- This wall closes the right side of a small control tower on a cart, and backs one edge of its removable rear cover.
- Datum: x forward from the tower's rear plane, y inward from the wall's outer face, z up from the housing it is welded to.
- Front skin: 1.5 mm sheet, outer line (x, z) = (93, 0), (57, 91), (54, 144), (0, 144). It laps over this wall's edges.
- A headboard bar fills x = 0 to 10, z = 122.5 to 142.5, and is welded on.
- Rear cover: inner face at x = 1.5, with M4 screws at y = 10, z = 35 and 105. Its foam strip, y = 2 to 18, must be squeezed to 1 mm. The screws can't be reached from inside.
- Load: 300 N forward on the bar, at worst near its end, 97 mm outside this wall. The tower is 184 mm wide, with a like wall on its other side.
- Rain; 500 a year.

The wall and the cover's seat come from one blank of 1.5 mm DC01, laser-cut and folded once.

The rear edge turns inward as an 18 mm flange, which backs the whole foam strip. Its face lies at x = 2.5, 1 mm behind the cover. Two 6 mm holes take blind rivet nuts whose 1 mm heads stop the cover there, so the foam's squeeze doesn't depend on how hard the screws are turned.

The front and top edges follow the inside of the skin, 1.5 mm within its outer line, so the skin laps them and the seam is easy to weld. Above z = 122.5 the rear edge steps forward to x = 10 and makes room for the bar.

The push acts in the sheet's own plane. Near the bar's end it levers on both walls, and this one takes 300 x (184 + 97) / 184 = 458 N: 458 x 132 = 60 N m on a foot 86 mm long is about 33 MPa, even if the headboard's legs took nothing.

The model, in build123d:

```python
"""Tower right side."""

import math
from build123d import *

SHEET, BEND_R = 1.5, 1.5  # all folded sheet
RIVET_NUT_HOLE = 6
RIVET_NUT_HEAD = 1  # covers are screwed down onto these heads, which set the squeeze of their gaskets
BED_Z = 249
HOOP_W = 20
HOOP_D = 10
HOOP_TOP = 502.5
BOX_H = 111
FLANGE, FLANGE_NUT = 18, 10  # the folded flange's width, and its rivet nuts' distance from the wall's outer face
TOWER_Z = BED_Z + BOX_H
TOWER_H = 144
TOWER_FOOT = 93
TOWER_KNEE = (57, 91)
TOWER_HEAD = 54
TOWER_SLOPE = math.degrees(math.atan2(TOWER_FOOT - TOWER_KNEE[0], TOWER_KNEE[1]))
TOWER_LINE = ((TOWER_FOOT, 0), TOWER_KNEE, (TOWER_HEAD, TOWER_H), (0, TOWER_H))
DOOR_H, DOOR_SCREWS = HOOP_TOP - HOOP_W - TOWER_Z, (35, 105)
JAMB_X = SHEET + RIVET_NUT_HEAD


def outline(points, plane=Plane.XY):
    """A closed outline; a third number on a point is the radius of that corner."""
    area = sum(a[0] * b[1] - b[0] * a[1] for a, b in zip(points, [*points[1:], points[0]]))
    with BuildSketch(plane) as sketch:
        Polygon(*[tuple(p[:2]) for p in (points if area > 0 else points[::-1])], align=None)
        for p in points:
            if len(p) > 2 and p[2]:
                fillet(sketch.vertices().sort_by_distance((p[0], p[1], 0))[0], p[2])
    return sketch.sketch


def fold_faces(line):
    """Both faces of a folded sheet with their bend radii; the metal lies to the left of the line."""
    ways = [(Vector(b) - Vector(a)).normalized() for a, b in zip(line, line[1:])]
    near, far = [], []
    for p, before, after in zip(line, [ways[0], *ways], [*ways, ways[-1]]):
        shift = Vector(-before.Y - after.Y, before.X + after.X) * (SHEET / (1 + before.dot(after)))
        turn = before.cross(after).Z
        radii = (0, 0) if abs(turn) < 1e-9 else (BEND_R + SHEET, BEND_R) if turn > 0 else (BEND_R, BEND_R + SHEET)
        near.append((*p, radii[0]))
        far.append((p[0] + shift.X, p[1] + shift.Y, radii[1]))
    return near, far


def folded(line, plane):
    near, far = fold_faces(line)
    return outline(near + far[::-1], plane)


def holes(plane, places, d, depth=SHEET):
    """Holes that reach depth to each side of a plane."""
    with Locations(plane):
        with Locations(*places):
            Cylinder(d / 2, 2 * depth, mode=Mode.SUBTRACT)


BEND_OUT = BEND_R + SHEET


def tower_side():
    """The left side, with its outer face on Y = 0."""
    _, inner = fold_faces(TOWER_LINE)
    foot, rear = TOWER_FOOT - SHEET / math.cos(math.radians(TOWER_SLOPE)), JAMB_X + BEND_OUT
    extrude(outline([(rear, 0), (foot, 0), inner[1], inner[2], (HOOP_D, TOWER_H - SHEET), (HOOP_D, DOOR_H), (rear, DOOR_H)], Plane.XZ), SHEET)
    extrude(folded([(FLANGE, 0), (JAMB_X, 0), (JAMB_X, -FLANGE)], Plane.XY), DOOR_H)
    holes(Plane.YZ.offset(JAMB_X), [(-FLANGE_NUT, z) for z in DOOR_SCREWS], RIVET_NUT_HOLE)


with BuildPart() as side:
    tower_side()
    mirror(about=Plane.XZ, mode=Mode.REPLACE)

result = side.part
```
